Needed, 800 times a year: a holder that grips a welding torch by its shank and fixes it upright to a flat arm. The shank is 46 mm across and 44 mm long, between a 67 mm shoulder above and the neck's nut below. The neck is bent, and its nozzle's mouth lies 47 mm off the shank's axis, toward the arm but turned 5° to one side, and 185 mm below the shank. Above the shoulder the torch is 76 mm across, and there the arm's screw heads stand 5 mm out of its front face. The arm is 30 mm wide. From the middle of the joint, it has holes for M6 screws 11 mm above and below, and for 4 mm dowels 9 mm to each side. A collision joint limits the moment to 25 Nm. Fitters change torches among spatter, and the wire must come back to its place.

The grip must open for a torch change without disturbing the joint to the arm, so one piece does both jobs: a slit ring on a solid root. Its outline is constant along the shank, which suits a 6061 extrusion sawn to 42 mm, 2 mm less than the shank.

The bore is 46 mm in a ring of 65 mm, so the wall is 9.5 mm. A 2 mm slit on one side closes under two M5 screws. The root is 30 mm wide like the arm, and its face lies 45 mm from the torch's axis. That leaves 45 − 38 − 5 = 2 mm between the torch and the arm's screw heads. It also leaves 22 mm of metal behind the bore for the two M6 threads, 15 mm deep, and the two reamed dowel holes.

The slit comes last, as a slit ring springs when bored. The torch's turn must be reset by hand, as nothing in the clamp sets it. One degree moves the wire 47 × π / 180 = 0.8 mm, so the clamp alone does not bring the wire back to its place. That takes a setting gauge, which is asked of the designer of the robot's tools and not yet made: a fork pushed from behind the arm over the 30 mm root, with a V in which the nozzle lies while the M5 screws are tightened. The V is 47 mm from the torch's axis and 47 × sin 5° = 4 mm from the root's middle, on the side away from the slit. It hangs 208 mm below the middle of a root only 42 mm high, so 0.2 mm of play in the fork would move it 0.2 × 208 / 42 = 1 mm. A thumbscrew in one prong therefore presses the other flat against the root, whose flanks are left plain for it, 11 mm deep between the arm and the fillets. Both prongs are hollowed beside the arm, which is as wide as the root, so that they bear on the root alone. A 0.2 mm grain of spatter under that prong would cost the same 1 mm, so fitters wire-brush the flanks and the nozzle first. Until the gauge is made, the need that the wire come back to its place is not met. The grip is to be tested.

The model, in build123d:

```python
"""Torch clamp. The origin is on the torch's axis, 73 mm above the middle of the joint; z runs up the shank, and the arm's face is at x = -45."""

import math
from collections import namedtuple
from functools import cache
from build123d import *

HAND = 140
LEAD_IN = 0.5  # chamfer at the bore's upper mouth
PITCH = {3: 0.5, 4: 0.7, 5: 0.8, 6: 1, 8: 1.25, 10: 1.5, 12: 1.75}
CLEARANCE = {3: 3.4, 4: 4.5, 5: 5.5, 6: 6.6, 8: 9, 10: 11, 12: 13.5}
FINE_PITCH = 1  # for fine threads, of which this part has none
ADAPTER = 14
CRASH_LENGTH = 104
INSULATOR = 20
TORCH_ARM = 12
MOUNT_DOWEL = (4, 12)
INSULATOR_X = HAND + ADAPTER + CRASH_LENGTH
TORCH_X = 335
TORCH_SHANK = 46
TORCH_CLAMP_D = 65
TORCH_CLAMP_Z = (-94, -52)
BOTTOM = (Align.CENTER, Align.CENTER, Align.MIN)
TOP = (Align.CENTER, Align.CENTER, Align.MAX)
CUT = Mode.SUBTRACT


def polar(r, angle, centre=(0, 0)):
    return centre[0] + r * math.cos(math.radians(angle)), centre[1] + r * math.sin(math.radians(angle))


def circle(d, count, start=0, centre=(0, 0)):
    """Spots evenly spaced on a pitch circle."""
    return [polar(d / 2, start + 360 * k / count, centre) for k in range(count)]


def at(way, level, spot=(0, 0)):
    """The place on the face at that level which looks along way ("-Y"); spot gives the other two coordinates."""
    axis = "XYZ".index(way[1])
    origin, normal = [*spot[:axis], level, *spot[axis:]], [0, 0, 0]
    normal[axis] = 1 if way[0] == "+" else -1
    return Location(Plane(tuple(origin), (0, 1, 0) if axis == 0 else (1, 0, 0), tuple(normal)))


def on(way, level, spots=((0, 0),)):
    return [at(way, level, spot) for spot in spots]


def outline(points, radius=0, plane=Plane.XY):
    """A polygon with rounded corners; a third number is that corner's own radius."""
    with BuildSketch(plane) as sketch:
        with BuildLine():
            Polyline([p[:2] for p in points], close=True)
        make_face()
        for p in points:
            if r := p[2] if len(p) > 2 else radius:
                fillet(sketch.vertices().sort_by_distance((*p[:2], 0))[0], r)
    return sketch.sketch


def spun(points, place=Location(), mode=Mode.ADD):
    """Revolves (radius, z) points about the z axis of the place."""
    revolve(place * outline(points, plane=Plane.XZ), Axis(place), mode=mode)


Cut = namedtuple("Cut", "kind places size depth")


def tap_drill(cut):
    """Pitch, diameter and depth of the hole that is drilled for a thread."""
    pitch = FINE_PITCH if cut.kind in ("fine", "port") else PITCH[cut.size]
    return pitch, cut.size - pitch, cut.depth + 3 * pitch


def ream_drill(size, depth):
    return round(size) - 0.25, depth + 1


@cache
def chips(kind, size, depth):
    """What one such cut takes away."""
    with BuildPart() as room:
        if kind == "pad":
            Box(*size, depth, align=BOTTOM)
        elif kind in ("face", "spot"):
            outer, inner = size if isinstance(size, tuple) else (size, 0)
            spun([(inner / 2, 0), (outer / 2, 0), (outer / 2, depth), (inner / 2, depth)])
        elif kind == "sink":
            spun([(0, -size / 2), (size / 2, 0), (0, 0)])
        elif kind in ("blind", "socket"):
            spun([(0, -depth - 0.3 * size), (size / 2, -depth), (size / 2, 0), (0, 0)])
        elif kind == "seat":
            spun([(0, -depth), (size / 2, -depth), (size / 2, -LEAD_IN), (size / 2 + LEAD_IN, 0), (0, 0)])
        elif kind in ("tap", "fine", "port", "ream"):
            d, deep = ream_drill(size, depth) if kind == "ream" else tap_drill(Cut(kind, [], size, depth))[1:]
            spun([(0, -deep), (d / 2, -deep), (d / 2, -depth), (size / 2, -depth), (size / 2, 0), (0, 0)])
        else:
            Cylinder(size / 2, depth, align=TOP)
    return room.part


def machine(cuts):
    if cuts:
        add([place * chips(kind, size, depth) for kind, places, size, depth in cuts for place in places], mode=CUT)


CLAMP_LEVELS = (TORCH_CLAMP_Z[0] + 10, TORCH_CLAMP_Z[1] - 10)
CLAMP_ROOT = INSULATOR_X + INSULATOR + TORCH_ARM - TORCH_X
CLAMP_DOWELS = circle(18, 2, 0, (0, sum(TORCH_CLAMP_Z) / 2))
PINCH_SPOTS, SLIT = [(TORCH_SHANK / 2 + 4.5, z) for z in CLAMP_LEVELS], 2
TORCH_CLAMP_CUTS = [
    Cut("seat", on("+Z", TORCH_CLAMP_Z[1]), TORCH_SHANK, TORCH_CLAMP_Z[1] - TORCH_CLAMP_Z[0]),
    Cut("spot", on("+X", 8, PINCH_SPOTS), 9, 18),
    Cut("drill", on("+X", 8, PINCH_SPOTS), CLEARANCE[5], 7),
    Cut("tap", on("+X", 0, PINCH_SPOTS), 5, 9.5),
    Cut("tap", on("-X", CLAMP_ROOT, [(0, z) for z in CLAMP_LEVELS]), 6, 15),
    Cut("ream", on("-X", CLAMP_ROOT, CLAMP_DOWELS), MOUNT_DOWEL[0], 7),
]


def torch_clamp_outline():
    with BuildSketch() as shape:
        Circle(TORCH_CLAMP_D / 2)
        Rectangle(-CLAMP_ROOT, 30, align=(Align.MAX, Align.CENTER))  # the gauge that sets the torch's turn bears on its flanks
        fillet([v for v in shape.vertices() if CLAMP_ROOT + 1 < v.X < 0], 9)
    return shape.sketch


with BuildPart() as clamp:
    extrude(Pos(0, 0, TORCH_CLAMP_Z[0]) * torch_clamp_outline(), TORCH_CLAMP_Z[1] - TORCH_CLAMP_Z[0])
    machine(TORCH_CLAMP_CUTS)
    Box(SLIT, TORCH_CLAMP_D, 200, align=(Align.CENTER, Align.MIN, Align.MAX), mode=CUT)

result = clamp.part
```
